We need a journal for the free wheels of a small tracked model, 12 per model and 240 a year.

Datum is the track frame's outer face, positive outward. The frame is printed plastic. It has a socket 4.1 across and 2.5 deep, with an M2 thread in its floor. An M2 × 20 screw with a 4 mm head holds everything from outside.

The wheel's hub has a 4.3 bore and occupies 0.2 to 13.3. Outside the hub is a well 7 across, open to the front. The wheel must turn freely with the screw tight, and must not come off.

Leaning on the model puts 28 N across the axis, 9 mm out from the face. The wheels turn at 60 to 80 rpm, indoors, with a little grease. Only the screw's head should catch the eye.

The screw must be tight while the wheel stays loose, so the sleeve takes the clamping and the wheel runs on its outside. It is 17 mm long: 2.5 in the socket, 14.5 outside. A flange, 6.5 across and 1 thick, starts at 13.5, which leaves the hub 0.4 mm of end play.

The socket spares the M2 screw most of the leverage; its plastic edge is to be tested. At its mouth the tube, 4 outside and 2.2 inside, sees 28 × 9 = 252 N mm. Over a section modulus of 5.7 mm³ that is 44 MPa, well within brass.

Free-cutting brass turns quickly from bar and gives a smooth journal against plastic. The flange is faced in a second set-up. A 0.2 mm chamfer leads the tip into its socket. The sleeve is blackened, so that only the bright screw shows.

The model, in CadQuery:

```python
"""Axle sleeve. z = 0 lies under the screw's head, 14.5 outside the frame's face, and z runs inward. Its flange keeps the wheel on; its tip sits in a socket, which takes the wheel's leverage."""

import cadquery as cq

SLEEVE_D = 4
SLEEVE_BORE = 2.2
SLEEVE_L = 17
SLEEVE_FLANGE = (6.5, 1)
SLEEVE_TIP = 0.2

sleeve = (
    cq.Workplane("XY")
    .circle(SLEEVE_D / 2)
    .extrude(SLEEVE_L)
    .faces(">Z")
    .edges()
    .chamfer(SLEEVE_TIP)
    .union(cq.Workplane("XY").circle(SLEEVE_FLANGE[0] / 2).extrude(SLEEVE_FLANGE[1]))
    .cut(cq.Workplane("XY").circle(SLEEVE_BORE / 2).extrude(SLEEVE_L))
)

result = sleeve
```
